- Closes the right end of a router's beam and carries a drive screw's support and motor.
- Datum: screw axis; positions run rearward and up.
- Beam end: 7.5 to 87.5, ±80 high, with an open channel 40 deep and ±40 high in front. M8 threads at 27.5/±60 and 67.5/±20, ±60; dowel sockets at 82/−34.5 (5 mm) and 82/+34.5 (eased to 5.1 mm).
- Rails on the beam's front run 10 past its end, at ±60.
- Inside: screw support, pilot 36 × 17, four M4 on a 44 circle.
- Outside: motor mount 60 square, spigot 36 × 2.5, four M5 on a 47.14 square.
- A buffer 12 across strikes the inside at −28.5/+32.
- Top edge: drag chain, M4 at 19.5 and 43.5.
- Below: a brace, 19.5 to 35.5, bears on the beam's underside at −80 and runs on 14 under this plate.
- A 3.5 mm sensor lead leaves the channel here.
- Thrust 1,240 N. Yearly: 20.

Support and motor must share one axis, so a single 36 mm bore takes both. The support's pilot fills 17 mm from inside and the mount's spigot 2.5 mm from outside. A plate 20 thick holds them with 0.5 mm between.

It is milled from 6061-T6, with the bore and the dowel holes cut in one set-up. Two pressed-in dowels place the plate, and six counterbored M8 screws clamp it.

The front edge lies 1 mm behind the beam's face, so the rails can run over it. Only an ear stands forward, 32 mm past the axis and ±40 high. It backs the motor mount and all but 2.5 mm of the buffer's tip.

The lower edge lies at −79, 1 mm above the brace's top, which leaves a gap for the profiles' tolerance. With the edge at −80, level with the beam's underside, a plate that sits a little low would strike the brace, and its dowels would not enter the beam's sockets.

Taking the plate as held only behind the channel, thrust gives 1,240 × 47.5/(159 × 20²/6) = 5.6 MPa. An 8 mm hole with eased edges lets the lead out, and blind M4 threads in the top edge hold the chain.

The model, in CadQuery:

```python
"""Drive end plate, lying on its inner face: origin on the screw's axis, x rearward, y up on the machine, z outward."""

import math
import cadquery as cq

THICK_PLATE = 20  # the plates that carry a motor or close the beam
EDGE_R = 2  # upright corners of the plates
INSIDE_R = 5
LEAD_IN = 0.5
DOWEL_D = 5
DOWEL_IN = 10
DOWEL_PILOT = 4.8
CELL = 40
DOWEL_EDGE = 5.5  # from the profile's faces to a dowel in its corner
RAIL_RELIEF = 1  # where a rail runs on over a plate, the plate's edge lies this far under the rail's seat
BLOCK_H = 28
NUT_FLATS = 40
FK_PILOT = 36
FK_CIRCLE = 44
MOTOR_HOLES = 47.14
SENSOR_UP = 14
BEAM_Y = 720
HOLDER_CENTRE = NUT_FLATS / 2
HOLDER_SHIM_T = 0.5  # under each holder; picked from 0.2 to 0.8, to bring the nut in line with its supports
END_EAR_OUT = 32
DRIVE_EAR_HALF = 40
BRACE_GAP = 1  # from the brace's top up to the plate's lower edge, for the profiles' tolerance
LEAD_HOLE = 8
LEAD_HOLE_BACK = 38
CHAIN_W = 48
END_HOLES = 24
SIDES = (1, -1)
BEAM_H, BEAM_DEPTH = 4 * CELL, 2 * CELL
BODY_BACK = BEAM_Y - BLOCK_H
Y_SCREW_Y = BODY_BACK + HOLDER_SHIM_T + HOLDER_CENTRE
Y_CHAIN_Y = BEAM_Y + CHAIN_W / 2

DOWEL_AT = CELL - DOWEL_EDGE
BEAM_FACE = BEAM_Y - Y_SCREW_Y


def four(d):
    """The corners of a square about the screw's axis."""
    return [(i * d / 2, j * d / 2) for i in (-1, 1) for j in (-1, 1)]


beam_holes = [(BEAM_FACE + CELL / 2, k * 1.5 * CELL) for k in SIDES] + [
    (BEAM_FACE + 1.5 * CELL, (k - 1.5) * CELL) for k in range(4)
]
dowels = [(BEAM_FACE + BEAM_DEPTH - DOWEL_EDGE, k * DOWEL_AT) for k in SIDES]
chain_threads = [(THICK_PLATE / 2, Y_CHAIN_Y - Y_SCREW_Y + k * END_HOLES / 2) for k in SIDES]

front, back = BEAM_FACE + RAIL_RELIEF, BEAM_FACE + BEAM_DEPTH
bottom, top = BRACE_GAP - BEAM_H / 2, BEAM_H / 2
ear = DRIVE_EAR_HALF

plate = (
    cq.Workplane("XY")
    .polyline([
        (front, bottom), (back, bottom), (back, top), (front, top),
        (front, ear), (-END_EAR_OUT, ear), (-END_EAR_OUT, -ear), (front, -ear),
    ])
    .close()
    .extrude(THICK_PLATE)
)
plate = plate.edges("|Z").edges(
    cq.selectors.BoxSelector((front - 1, -ear - 1, -1), (front + 1, ear + 1, THICK_PLATE + 1))
).fillet(INSIDE_R)
plate = plate.edges("|Z").edges("<X or >X or <Y or >Y").fillet(EDGE_R)

# Seat of the flanged screw support and the lead hole, with a lead-in at both ends
plate = (
    plate.faces(">Z").workplane(origin=(0, 0, 0))
    .pushPoints([(0, 0)]).hole(FK_PILOT)
    .pushPoints([(LEAD_HOLE_BACK, SENSOR_UP - CELL)]).hole(LEAD_HOLE)
)
plate = plate.edges("%CIRCLE").filter(lambda e: e.IsClosed()).chamfer(LEAD_IN)

# Threads are plain, at their major diameter
plate = (
    plate.faces(">Z").workplane(origin=(0, 0, 0))
    .pushPoints(beam_holes).cboreHole(9, 14, 9)  # M8 socket cap screws
    .pushPoints(four(MOTOR_HOLES)).hole(5)  # NEMA 23 pattern
    .pushPoints(four(FK_CIRCLE / math.sqrt(2))).hole(4)
)

# Blind H7 holes for dowels, with a lead-in; the pilot is drilled deeper
plate = (
    plate.faces("<Z").workplane(origin=(0, 0, 0))
    .pushPoints(dowels).hole(DOWEL_PILOT, DOWEL_IN + 2)
    .pushPoints(dowels).cskHole(DOWEL_D, DOWEL_D + 0.8, 90, DOWEL_IN + 1)
)

# Blind M4 threads for the chain, drilled three pitches deeper
plate = (
    plate.copyWorkplane(cq.Workplane("ZX", origin=(0, top, 0)))
    .pushPoints(chain_threads).hole(3.3, 8.5 + 3 * 0.7)
    .pushPoints(chain_threads).hole(4, 8.5)
)

result = plate
```
